A robot's wrist swings between two cheeks of a fork. This part carries it at one cheek, and a drive shaft passes through the middle. Take the cheek's outer seat as zero and count toward the wrist.

The cheek has a 50 mm bore, ends at 6, and has six M3 threads on a 56 mm circle. A recess 62 mm across surrounds the seat. The wrist's flank is at 7. Its 25 × 37 × 7 bearing lies from 7.1 to 14.1, with a 25 × 28 shim, 0.4 thick, in front of it to take up end play.

The 8 mm drive shaft runs at up to 6000 rpm in two 8 × 16 × 5 bearings. Its shoulder is at 13.9, and a spacer and pulley follow outside −4, with the belt's middle at −11.5. The wrist loads the part with up to 0.84 kN across the axis. 100 a year, indoors.

Every surface that matters here is round and on one axis, so the part is turned from 6061-T6 bar and then drilled.

A flange 61 mm across and 4 mm thick lies on the cheek, with six 3.4 mm holes. Behind it a 49.9 mm pilot fills the cheek's bore as far as 6. A 28 mm shoulder at 6.7 backs the shim, and the journal runs on to 14 at 24.98 mm, so the wrist's bearing slides on at assembly.

The drive shaft's bearings sit in 15.99 mm pockets, one in each end. That puts them as far apart as the 18 mm length allows, and the outer one close to the belt's pull. Between them the bore narrows to 14 mm, which gives each outer ring a shoulder.

The 0.84 kN acts about 4 mm beyond the shoulder. On a 25 mm journal with a 14 mm hole that is about 2.4 MPa.

CAD program (build123d, mm):

```python
"""Wrist trunnion."""

import math
from collections import namedtuple
from functools import cache
from build123d import *

DRAFT = 1.5
LEAD_IN = 0.5
BEARING_FIT, END_FLOAT = 0.02, 0.1  # a bearing's seat is N7, and so much deeper than the ring is wide
PITCH = {3: 0.5, 4: 0.7, 5: 0.8, 6: 1, 8: 1.25, 10: 1.5, 16: 2}
CLEAR = {3: 3.4, 4: 4.5, 5: 5.5, 6: 6.6, 8: 9, 10: 11}


def ring(circle, count, start=0.0, about=(0, 0)):
    """Points on a bolt circle."""
    turns = [math.radians(start + 360 * k / count) for k in range(count)]
    return [(about[0] + circle / 2 * math.cos(t), about[1] + circle / 2 * math.sin(t)) for t in turns]


BEARING_WIDTH = 7
SET_OUTSIDE = 50
BEARINGS = {
    "6807": (35, 47, 7), "6806": (30, 42, 7), "6805": (25, 37, 7), "6803": (17, 26, 5), "6810": (50, 65, 7), "6708": (40, 50, 6),
    "688": (8, 16, 5), "685": (5, 11, 5), "628": (8, 24, 8), "CRB305": (30, 41, 5),
}
FORE_INNER = 30
FORE_PAD = 36
WRIST = 58
CHEEK_FLANGE, CHEEK_THICK, BEND_SCREWS = 61, 4, ring(56, 6, 30)  # the flanges that are screwed into the fork's two cheeks
TRUNNION_SHIM = (25, 28, 0.4)
Cut = namedtuple("Cut", "kind up at size top floor")
WAYS = {"+X": (1, 0, 0), "-X": (-1, 0, 0), "+Y": (0, 1, 0), "-Y": (0, -1, 0), "+Z": (0, 0, 1), "-Z": (0, 0, -1)}


def on(up, level, at=(0, 0), turn=0):
    """The place whose z points along up, at that level on its axis and at those coordinates on the two others."""
    point = list(at)
    point.insert("XYZ".index(up[1]), level)
    return Plane(point, (0, 0, 1) if up[1] == "X" else (1, 0, 0), WAYS[up]).location * Rot(0, 0, turn)


def broken(profile):
    """A turned outline (r, z), with each corner (r, z, c) broken by a chamfer c."""
    points = []
    for k, (r, z, *edge) in enumerate(profile):
        for other in (profile[k - 1], profile[(k + 1) % len(profile)]) if edge else ():
            share = edge[0] / math.dist((r, z), other[:2])
            points.append((r + (other[0] - r) * share, z + (other[1] - z) * share))
        if not edge:
            points.append((r, z))
    return points


def turned(profile):
    """An outline (r, z), revolved about z."""
    with BuildPart() as part:
        with BuildSketch(Plane.XZ):
            add(outline(broken(profile)))
        revolve(axis=Axis.Z)
    return part.part


def outline(points, radius=0):
    """A polygon with rounded corners."""
    area = sum(a[0] * b[1] - a[1] * b[0] for a, b in zip(points, [*points[1:], points[0]]))
    with BuildSketch() as sketch:
        Polygon(*(points if area > 0 else points[::-1]), align=None)
        if radius:
            fillet(sketch.vertices(), radius)
    return sketch.sketch


def oblong(width, height, radius, at=(0, 0)):
    with BuildSketch() as sketch:
        with Locations(at):
            RectangleRounded(width, height, radius)
    return sketch.sketch


def drafted(sketch, start, end, edge=0, axis="Y", draft=DRAFT):
    """A sketch drawn along y or z from start to end, narrowing by the draft, with a radius on its far edge."""
    with BuildPart() as part:
        extrude(sketch, abs(end - start), taper=draft)
        if edge:
            fillet(part.faces().sort_by(Axis.Z)[-1].edges(), edge)
    solid = part.part.mirror(Plane.XY) if (end > start) == (axis == "Y") else part.part
    return solid.moved(on("-Y" if axis == "Y" else "+Z", start))


@cache
def cutter(kind, size, depth):
    """The room that one feature leaves, from z = 0 down."""
    if kind in ("face", "pocket"):
        return drafted(oblong(size[0], size[1], size[2] if kind == "pocket" else 1), -depth, 0, axis="Z", draft=0)
    if kind == "keyseat":
        with BuildSketch() as slot:
            SlotOverall(size[1], size[0], rotation=90)
        return drafted(slot.sketch, -depth, 0, axis="Z", draft=0)
    if kind == "spigot":
        r, far = size[0] / 2, size[1] / 2
        return turned([(r - LEAD_IN, 0), (far, 0), (far, -depth), (r, -depth), (r, -LEAD_IN)])
    if kind == "groove":
        return turned([(size[0] / 2, 0), (size[1] / 2 + LEAD_IN, 0), (size[1] / 2, -LEAD_IN), (size[1] / 2, -depth), (size[0] / 2, -depth)])
    r = size / 2
    if kind == "tap":
        core, end = r - PITCH[size] / 2, depth + 2 * PITCH[size]
        return turned([(0, 0), (r, 0), (r, -depth), (core, -depth), (core, -end), (0, -end - core * math.tan(math.radians(20)))])
    if kind == "sink":
        return turned([(0, 0), (r, 0), (0, -r)])
    if kind == "seat":
        return turned([(0, 0), (r + LEAD_IN, 0), (r, -LEAD_IN), (r, -depth), (0, -depth)])
    if kind == "dowel":
        return turned([
            (0, 0), (r, 0), (r, -depth), (r - 0.1, -depth), (r - 0.1, -depth - 1), (0, -depth - 1 - (r - 0.1) * math.tan(math.radians(20)))
        ])
    return turned([(0, 0), (r, 0), (r, -depth), (0, -depth)])


def machine(cuts):
    """Takes the features off the part being built.

    tap and dowel are blind; thread, drill and ream go through; a port is a thread in a profile's core; a seat is a bore that fits.
    """
    for cut in cuts:
        tool = cutter(cut.kind, cut.size, abs(cut.top - cut.floor))
        with Locations(*[on(cut.up, cut.top, at, 90 * (cut.up[1] == "X")) for at in cut.at]):
            add(tool, mode=Mode.SUBTRACT)


WRIST_TRUNNION_CUTS = [Cut("drill", "-Z", BEND_SCREWS, CLEAR[3], -CHEEK_THICK, 0)]
CROSS_SHOULDER = WRIST / 2 - BEARING_WIDTH


def wrist_trunnion_profile():
    seat, width = (BEARINGS["688"][1] - BEARING_FIT / 2) / 2, BEARINGS["688"][2] + END_FLOAT
    journal, pilot = (BEARINGS["6805"][0] - BEARING_FIT) / 2, SET_OUTSIDE / 2 - 0.05
    cheek, shoulder, tip = FORE_PAD - FORE_INNER, FORE_PAD - WRIST / 2 + END_FLOAT - TRUNNION_SHIM[2], FORE_PAD - CROSS_SHOULDER
    return [
        (seat, -CHEEK_THICK, 0.3), (CHEEK_FLANGE / 2, -CHEEK_THICK, 0.3), (CHEEK_FLANGE / 2, 0), (pilot, 0), (pilot, cheek, LEAD_IN),
        (journal + 1.5, cheek), (journal + 1.5, shoulder), (journal, shoulder), (journal, tip, LEAD_IN), (seat, tip, 0.3), (seat, tip - width),
        (seat - 1, tip - width), (seat - 1, width - CHEEK_THICK), (seat, width - CHEEK_THICK),
    ]


profile = wrist_trunnion_profile()
cuts = WRIST_TRUNNION_CUTS

with BuildPart() as part:
    add(turned(profile))
    machine(cuts)

result = part.part
```
